Under an outdoor camera's head a pocket gives the owner access to a memory card and a reset button, and it needs a cover that keeps rain out, opens with a fingernail and cannot be dropped from a ladder. Datum is the centre of the pocket's floor, which measures 24 × 12 mm with 3 mm corners. The head's outside is a ball of 47 mm radius, its centre 34 mm below the floor and 22.4 mm along +y, so the pocket is 10 mm deep on one long side but little over 2 mm at the far corners. A card socket on its board, 15.6 × 3.3 mm, stands 2 mm out of the floor at (−2, −3). The floor is 1.5 mm thick and has a 1.9 mm hole at (−8, 2.6) for keeping the cover captive.

Silicone stays soft in frost and sun, and a compression-moulded piece can be stripped off small undercuts, so plug, seal and tether are one part.

The plug is 0.1 mm slack all round. Sealing is left to one band that is 0.3 mm oversize on every side. It sits 0.6 to 1.8 mm above the floor, because only there does the pocket have a wall all the way round. The underside is hollowed 1.8 mm deep to soften the band, and deeper over the card socket.

Outside, a flange 1.2 mm thick follows the ball and overlaps the pocket by 2 mm. A tab of 9 × 7 mm reaches past its end, 0.8 mm clear of the head, so a nail gets under it.

A 1.6 mm tether, 16 mm long, runs through the floor's hole, and a 2.8 mm barb holds it. The tether is 0.3 mm thinner than its hole, so it slides back in as the flap shuts. A 2 mm tether would be 0.1 mm thicker than the hole, which would grip it with about 1 N, while so soft a cord buckles at about 0.3 N: it would bunch up in the pocket and the flap wouldn't shut.

Nor can so soft a stem push the barb in, and a short point would jam inside the 1.5 mm floor, where nobody can grip it from inside. So the barb's point runs on into a tail 1.8 mm thick and 15 mm long, which is pulled through from inside the open head and then cut off at the point. The barb takes a pull of about 10 N, half of what the tail bears; at 3.2 mm it would take about 17 N, and the tail might tear.

The model, in FreeCAD:

```python
"""Card flap. A plug with a sealing band, a flange and a nail tab. Its barbed tether slides through the pocket's floor and keeps it on the head. It is drawn as moulded, with the tail that pulls the barb in.

The origin is the centre of the head's ball. The pocket's floor is centred at (0, -34, -22.4) and faces -y; the brief's y is z here."""

import FreeCAD as App
import Part
from FreeCAD import Vector

PCB = 1.6
BALL_R = 47
MAIN_Z = -27
BAY_W = 24
BAY_H = 12
BAY_R = 3
BAY_Y = -34
BAY_Z = -22.4
CARD_X = -2
CARD_W = 15.6
CARD_H = 1.7
CARD_OUT = 2
FLAP_SQUEEZE, TETHER_AT, TETHER_D, TETHER_L = 0.3, (-8, 2.6), 1.6, 16  # the floor's hole is 1.9
TAIL_D, TAIL_L = 1.8, 15  # cut off once the barb is through the floor


def rear_form(inset=0):
    return Part.makeSphere(BALL_R - inset)


CARD_AT = (CARD_X, MAIN_Z + (PCB + CARD_H) / 2 - BAY_Z)


def block(w, l, z0, z1, x=0, y=0):
    """A block centred at (x, y) on the pocket's floor, from z0 to z1 over it."""
    corner = Vector(x - w / 2, BAY_Y - z1, BAY_Z + y - l / 2)
    return Part.makeBox(w, z1 - z0, l, corner)


def prism(w, l, r, z0, z1, x=0):
    """A block with rounded corners, from z0 to z1 over the pocket's floor."""
    box = block(w, l, z0, z1, x)
    corners = [e for e in box.Edges if abs(e.tangentAt(e.FirstParameter).y) > 0.9]
    return box.makeFillet(r, corners)


def outline(grow, z0, z1):
    return prism(BAY_W + 2 * grow, BAY_H + 2 * grow, BAY_R + grow, z0, z1)


card_slot = block(CARD_W + 0.4, CARD_H + PCB + 0.4, 0.2, CARD_OUT + 1.3, *CARD_AT)
flap = (
    outline(-0.1, 0.2, 12)
    .fuse(outline(FLAP_SQUEEZE, 0.6, 1.8))
    .cut(outline(-1.4, 0.2, 2))
    .cut(card_slot)
    .common(rear_form(-0.6))
)

flange = rear_form(-1.2).cut(rear_form()).common(outline(2, -3, 14))
nail_tab = rear_form(-2).cut(rear_form(-0.8)).common(prism(9, 7, 3, -3, 14, x=BAY_W / 2 + 2))

tether_base = Vector(TETHER_AT[0], BAY_Y, BAY_Z + TETHER_AT[1])
along = Vector(0, 1, 0)
stem = Part.makeCylinder(TETHER_D / 2, TETHER_L + 2, tether_base - along * 2, along)
barb = Part.makeCone((TETHER_D + 1.2) / 2, TAIL_D / 2, 3, tether_base + along * TETHER_L, along)
tail = Part.makeCylinder(TAIL_D / 2, TAIL_L, tether_base + along * (TETHER_L + 3), along)
tether = stem.multiFuse([barb, tail])

result = flap.fuse(flange).fuse(nail_tab).fuse(tether).removeSplitter()
Part.show(result)
```
